- Turns the spline nut of a robot's quill, and so the gripper.
- Datum: the nut's end face and axis.
- Nut: 26 mm recess, 2.5 mm deep; six M4 threads, 10 mm deep, on a 32 mm circle. The 20 mm quill passes through and slides.
- Belt: 3GT, 15 mm wide, running from 13.3 to 28.3 mm above the datum. It comes from a flanged 20-tooth pulley, and the reduction is 3.2:1.
- Torque up to 8 N m, at 333 rpm, reversing hard.
- Round it stands a C-shaped housing with an inner radius of 35 mm, open on the small pulley's side. Its wall is 9 mm thick with rounded ends, and one belt strand leaves the pulley 11 degrees before such an end. Screw heads of another rotating part begin 32 mm above the datum.
- Backlash and inertia both count against placing accuracy.

A reduction of 3.2 from 20 teeth asks for 64. At their pitch radius of 30.6 mm, 8 N m pulls 262 N on the belt, whose back still clears the housing by 3.5 mm round the pulley, and by 2.8 mm where a strand runs out past the housing's end.

I start from 3GT pulley bar in 6061, which has the teeth already, and turn the rest true to them. A pilot, 2 mm high, centres the pulley in the nut's recess. The toothed band runs from 11.5 to 30 mm, so the belt has almost 2 mm to spare on each side. It needs no flanges, because the small pulley's flanges guide the belt.

Below the belt the bar is turned down to 45 mm, and from above a 42 mm pocket leaves a 13 mm web. Both take away inertia. The pocket also sinks the six M4 heads, out of the way of the part above, and lets 20 mm screws reach 7 mm into the nut. The 22 mm bore clears the quill by 1 mm all round.

The part in FreeCAD (millimetres):

```python
"""Spline pulley."""

import math
import FreeCAD as App
import Part
from FreeCAD import Vector

CLEAR = {3: 3.4, 4: 4.5, 5: 5.5, 6: 6.6, 8: 9, 10: 11}  # ISO 273
PILOT_PLAY, LEAD_IN = 0.04, 0.5
NUT_PULLEY_CIRCLE = 32
BELT_PITCH = 3
BELT_LAND = 0.38
FLANK = 14
GROOVE = (1.17, 0.86)
ROLL_BELT_2 = dict(small=20, large=64, length=432, width=15, angle=189)
SPLINE_PULLEY_H, SPLINE_PULLEY_HUB, SPLINE_PULLEY_HUB_H, SPLINE_PULLEY_WEB, SPLINE_PULLEY_POCKET = 30, 45, 11.5, 13, 42
NUT_PULLEY_BORE = 22
NUT_PULLEY_PILOT = 26
NUT_PULLEY_PILOT_H = 2
DOWN = Vector(0, 0, -1)


def polar(radius, angle, centre=(0, 0)):
    return centre[0] + radius * math.cos(math.radians(angle)), centre[1] + radius * math.sin(math.radians(angle))


def bolt_circle(diameter, count, start=0, centre=(0, 0)):
    return [polar(diameter / 2, start + 360 * k / count, centre) for k in range(count)]


def pitch_radius(teeth):
    return teeth * BELT_PITCH / math.tau


NUT_PULLEY_HOLES = bolt_circle(NUT_PULLEY_CIRCLE, 6)


def bore(diameter, depth, lead_in=LEAD_IN):
    """A flat-bottomed seat with a lead-in at its mouth."""
    mouth = Part.makeCone(diameter / 2 + lead_in, diameter / 2, lead_in, Vector(0, 0, 0), DOWN)
    return Part.makeCylinder(diameter / 2, depth, Vector(0, 0, 0), DOWN).fuse(mouth)


def hole(diameter, x=0, y=0):
    """A hole through the whole pulley."""
    return Part.makeCylinder(diameter / 2, SPLINE_PULLEY_H + NUT_PULLEY_PILOT_H + 2, Vector(x, y, -NUT_PULLEY_PILOT_H - 1))


def tooth_form(height, radius):
    """A 3GT tooth or groove as (across, deep): a flank, the three points of its round, and the other flank."""
    across, deep = polar(radius, FLANK, (0, height - radius))
    root = across + deep * math.tan(math.radians(FLANK))
    return [(-root, 0), (-across, deep), (0, height), (across, deep), (root, 0)]


def toothed(teeth, z=0):
    """The section of a 3GT pulley, with a groove on the x axis."""
    radius = pitch_radius(teeth) - BELT_LAND
    groove = [(radius - deep if deep else math.sqrt(radius ** 2 - across ** 2), across) for across, deep in tooth_form(*GROOVE)]
    points = [[App.Rotation(Vector(0, 0, 1), 360 * k / teeth).multVec(Vector(x, y, z)) for x, y in groove] for k in range(teeth)]
    edges = []
    for k, (this, following) in enumerate(zip(points, points[1:] + points[:1])):
        land = Vector(*polar(radius, 360 * (k + 0.5) / teeth), z)
        edges += [
            Part.LineSegment(*this[:2]).toShape(),
            Part.Arc(*this[1:4]).toShape(),
            Part.LineSegment(*this[3:]).toShape(),
            Part.Arc(this[-1], land, following[0]).toShape(),
        ]
    return Part.Face(Part.Wire(edges))


def nut_pulley_pilot():
    pilot = Part.makeCylinder((NUT_PULLEY_PILOT - PILOT_PLAY) / 2, NUT_PULLEY_PILOT_H, Vector(0, 0, 0), DOWN)
    return pilot.makeChamfer(LEAD_IN, [e for e in pilot.Edges if e.CenterOfMass.z < -NUT_PULLEY_PILOT_H + 0.1])


hub = Part.makeCylinder(SPLINE_PULLEY_HUB / 2, SPLINE_PULLEY_HUB_H)
rim = toothed(ROLL_BELT_2["large"], SPLINE_PULLEY_HUB_H).extrude(Vector(0, 0, SPLINE_PULLEY_H - SPLINE_PULLEY_HUB_H))
pulley = hub.fuse(nut_pulley_pilot()).fuse(rim)
pulley = pulley.cut(bore(SPLINE_PULLEY_POCKET, SPLINE_PULLEY_H - SPLINE_PULLEY_WEB).translated(Vector(0, 0, SPLINE_PULLEY_H)))
pulley = pulley.cut(hole(NUT_PULLEY_BORE))
for x, y in NUT_PULLEY_HOLES:
    pulley = pulley.cut(hole(CLEAR[4], x, y))

result = pulley.removeSplitter()
Part.show(result)
```
